- It closes the top of a hollow plunger rod: it stops the rod from dropping out of its guide, and connects the vacuum hose.
- Datum: the guide's top end, a ring 12.7 mm inside and 16.7 mm outside. The bore keeps its 12.7 mm for 6.5 mm down; the rod's bush begins at 7 mm.
- A soft ring, 11.7 x 16.7 x 3 mm, lies on that end and must travel with this part.
- With the rod fully out, its end is 6 mm below the datum. It is 9.95 mm across, tapped M8 x 1, 12.5 mm deep.
- Hose: G1/8 fitting to ISO 1179-1, with 8.5 mm of full thread.
- Load: 700 N pulling down. Air at -0.6 bar passes through.
- It rises 50 mm at a pick; nothing limits its height.
- 800 a year.

A neck 9 mm long bridges the 6 mm down to the rod and the 3 mm of soft ring. It is 12.4 mm across, so it slips into the guide, and a 12 mm groove under the hexagon holds the ring, which is stretched in.

The hose thread needs more depth than the hexagon should have height. I let it run down into the neck, so 6 mm of hexagon is enough for a port tapped 10.5 mm deep. About 1.1 mm of wall stays round the thread at the groove.

An M8 x 1 stud, 11 mm long, screws into the rod. Its relief is the weakest section: 6.6 mm outside and 4.5 mm inside leave 18.3 mm², and 700 N gives 38 MPa. Steel carries that easily, and a larger air bore would thin it further. The part is turned from 16 mm hexagon bar in free-cutting steel and zinc plated.

CAD program (build123d, mm):

```python
"""Stop head. Carries the hanging load, and the G1/8 port for the hose. Origin under the hexagon."""

import math
from build123d import *

M8X1 = (8, 1, 7)
G1_8 = (9.73, 0.907, 8.8)
EDGE, LEAD_IN = 0.5, 0.3  # chamfers: on edges and hole mouths, and on small ones
DRILL_POINT = 140
SLEEVE_NOSE_D = 16.7
DAMPER, DAMPER_GROOVE_D = (11.7, SLEEVE_NOSE_D, 3), 12  # stretched into a groove of the stop head's neck
STOP_AF, STOP_HEX_H = 16, 6
STOP_FACE_D, STOP_NECK_D, STOP_NECK_L, STOP_THREAD_L, STOP_AIR_D = 17.4, 12.4, 9, 11, 4.5
PORT_DEEP, PORT_DRILL_DEEP = 10.5, 12  # G1/8 hose port to ISO 1179-1: 8.5 of full thread and the tap's lead
RELIEF_W = 2  # thread reliefs


def half_section(*points):
    """A closed outline of (diameter, z) points, to be revolved about z."""
    with BuildSketch(Plane.XZ) as section:
        with BuildLine():
            Polyline([(d / 2, z) for d, z in points], close=True)
        make_face()
    return section.sketch


def drilled(d, deep, thread=None, thread_deep=0, mouth=EDGE):
    """What a blind hole takes away under z = 0: chamfer, thread, bore and drill point."""
    wide = thread[0] if thread else d
    steps = [(wide, -thread_deep), (d, -thread_deep)] if thread else []
    point = d / 2 / math.tan(math.radians(DRILL_POINT / 2))
    with BuildPart() as hole:
        revolve(half_section((0, 0), (wide + 2 * mouth, 0), (wide, -mouth), *steps, (d, -deep), (0, -deep - point)), Axis.Z)
    return hole.part


def hexagon(across_flats):
    with BuildSketch() as outline:
        RegularPolygon(across_flats / 2, 6, major_radius=False)
    return outline.sketch


def hex_outside(across_flats, bottom, top, corner=None):
    """Turned outline of a hexagon, with its 30 degree chamfers, from the bottom up."""
    face, corner = across_flats - 0.4, corner or across_flats * 1.16
    rise = (corner - face) / 2 * math.tan(math.radians(30))
    return [(face, bottom), (corner, bottom + rise), (corner, top - rise), (face, top)]


def stud(thread, shoulder, length, relief_d=None, relief_w=RELIEF_W):
    """Turned outline of a thread that hangs under a shoulder, from its tip up."""
    d, pitch, _ = thread
    lead = round(0.7 * pitch, 1)
    relief_d = relief_d or d - 2 * lead
    return [(d - 2 * lead, shoulder - length), (d, shoulder - length + lead), (d, shoulder - relief_w), (relief_d, shoulder - relief_w), (relief_d, shoulder)]


def stop_hexagon():
    """Turned outline from the bottom up; the underside stays flat over the damper."""
    _, (corner, _), *top = hex_outside(STOP_AF, 0, STOP_HEX_H)
    return [(STOP_FACE_D, 0), (corner, LEAD_IN), *top]


tip, groove = -STOP_NECK_L - STOP_THREAD_L, -DAMPER[2]
with BuildPart() as head:
    revolve(half_section((STOP_AIR_D, tip), *stud(M8X1, -STOP_NECK_L, STOP_THREAD_L), (STOP_NECK_D - 2 * EDGE, -STOP_NECK_L), (STOP_NECK_D, EDGE - STOP_NECK_L),
                         (STOP_NECK_D, groove), (DAMPER_GROOVE_D, groove), (DAMPER_GROOVE_D, 0), *stop_hexagon(), (STOP_AIR_D, STOP_HEX_H)), Axis.Z)
    extrude(hexagon(STOP_AF), -tip, both=True, mode=Mode.INTERSECT)
    port = drilled(G1_8[2], PORT_DRILL_DEEP, G1_8, PORT_DEEP, LEAD_IN)
    with Locations((0, 0, STOP_HEX_H)):
        add(port, mode=Mode.SUBTRACT)

result = head.part
```
